- One of three clamps that lock a motor's resolver after it has been turned to electrical zero. It must not shift in a dropped parcel.
- Datum: shaft axis and the housing's rear face, mm.
- Housing: flat face out to radius 37, with an M3 thread at radius 29.5 for each clamp.
- Resolver: flange to radius 26.2, standing 0.5 above that face; behind it a body of radius 24 that must not be touched.
- The screw is tightened to 0.6 N m, about 1,000 N.
- Warm, dry, inside a sealed housing.
- 60,000 a year.

A flat strip would tilt, because the resolver's flange stands 0.5 mm higher than the housing. I give the clamp a heel 0.5 mm high, so it lies level and the screw pulls straight.

The toe ends at radius 24.5: 1.7 mm over the flange and 0.5 mm clear of the body. The heel reaches about as far the other way, so a little over half of the screw's 1,000 N, some 530 N, presses on the flange.

The clamp is 9 mm wide and 4 mm thick with a 3.4 mm hole. Across the hole the toe's force bends it with 530 × 4.15 = 2,200 N mm over 14.9 mm³, or 147 MPa, which sintered steel takes.

At 60,000 a year pressing from powder pays, and it forms heel, hole and rounded corners in one stroke. The heel's inner flank slopes 10° to release the punch.

The part in OpenSCAD (millimetres):

```openscad
// Resolver clamp. Its toe bears on the resolver's flange and its raised heel on the housing.
//
// Drawn about the screw's axis, heel up, with the shaft towards -x: the screw's head bears at z = 0, and the housing's face lies at z = 4.5.

$fn = 96;

M3_HOLE = 3.4;
CLAMP_T = 4;
CLAMP_W = 9;
CLAMP_TOE = 5;
CLAMP_HEEL = 6.3;
TOE_R = 1;
HEEL_R = 3;
HEEL_H = 0.5;
HEEL_AT = 3;
HEEL_DRAFT = 10;
eps = 0.01;

module clamp_outline() {
    half = CLAMP_W / 2;
    hull()
        for (side = [-1, 1]) {
            translate([-CLAMP_TOE + TOE_R, side * (half - TOE_R)]) circle(TOE_R);
            translate([CLAMP_HEEL - HEEL_R, side * (half - HEEL_R)]) circle(HEEL_R);
        }
}

module clamp() {
    difference() {
        linear_extrude(CLAMP_T + HEEL_H) clamp_outline();
        rotate([90, 0, 0])
            linear_extrude(2 * CLAMP_W, center = true)
                polygon([
                    [-CLAMP_TOE - 1, CLAMP_T],
                    [HEEL_AT, CLAMP_T],
                    [HEEL_AT + tan(HEEL_DRAFT), CLAMP_T + 1],
                    [-CLAMP_TOE - 1, CLAMP_T + 1]
                ]);
        translate([0, 0, -eps]) cylinder(h = CLAMP_T + HEEL_H + 2 * eps, d = M3_HOLE);
    }
}

clamp();
```
